Needed: a stiffener that stops a caster from twisting its mounting plate when it strikes a sill. The plate is 6 mm 5052 aluminium, part of a welded robot frame.

Datum: on the plate's top face, at the foot of a cross rib's rear face, 15 mm inboard of the caster's swivel axis. Here y runs rearward and x outward. The rib is 34 mm high and welded along its foot. Under the plate a deep gusset slants outward and ends at x = 7, y = 120. At y = 96 the plate is 96 mm wide.

Nuts 12.7 mm across stand at x = −22.5 and +52.5, at y = 19.5. The blow pushes the caster rearward with 990 N, 70 mm below the plate's middle.

We build 100 of these a year, for dry indoor use.

The blow bends the plate lengthwise with 990 × 70 = 69 N m. At y = 96 the plate alone has a modulus of 96 × 6²/6 = 576 mm³ and would see 120 MPa. Beside a weld, 5052 yields at roughly 90.

So a 6 mm upright runs 122 mm from the rib to the gusset's tip and ties the two together. It is 34 mm high at the rib, to match it. From 45 mm on it tapers to 12 mm at the far end, where the gusset below has taken over. At y = 96 it is still 19 mm high, and the T section sees about 67 MPa.

The lower front corner is cut off 6 × 6 mm. Without that it would ride on the rib's weld bead and stand off the plate. The nearest nuts stand 13 mm clear of it. It is a flat laser-cut blank with no bends, and the same piece serves left and right.

The part in FreeCAD (millimetres):

```python
"""Beam brace. x runs rearward from the rib (the brief's y) and y up from the plate.
z is the thickness; on the plate it lies half to each side of the datum. The cut corner clears the rib's weld."""

import FreeCAD as App
import Part
from FreeCAD import Vector

BEAM_T = 6
BEAM_RIB_H = 34
BEAM_RIB_END = 12
BEAM_RIB_TAPER = 45
BRACE_LENGTH = 122

points = [(0, BEAM_T), (BEAM_T, 0), (BRACE_LENGTH, 0), (BRACE_LENGTH, BEAM_RIB_END), (BEAM_RIB_TAPER, BEAM_RIB_H), (0, BEAM_RIB_H)]

outline = Part.makePolygon([Vector(x, y, 0) for x, y in points + points[:1]])
result = Part.Face(outline).extrude(Vector(0, 0, BEAM_T))

# {index of a corner: its radius}
for index, radius in {3: 4, 4: 20}.items():
    middle = Vector(*points[index], BEAM_T / 2)
    corner = [e for e in result.Edges if e.CenterOfMass.distanceToPoint(middle) < 0.001]
    result = result.makeFillet(radius, corner)

Part.show(result)
```
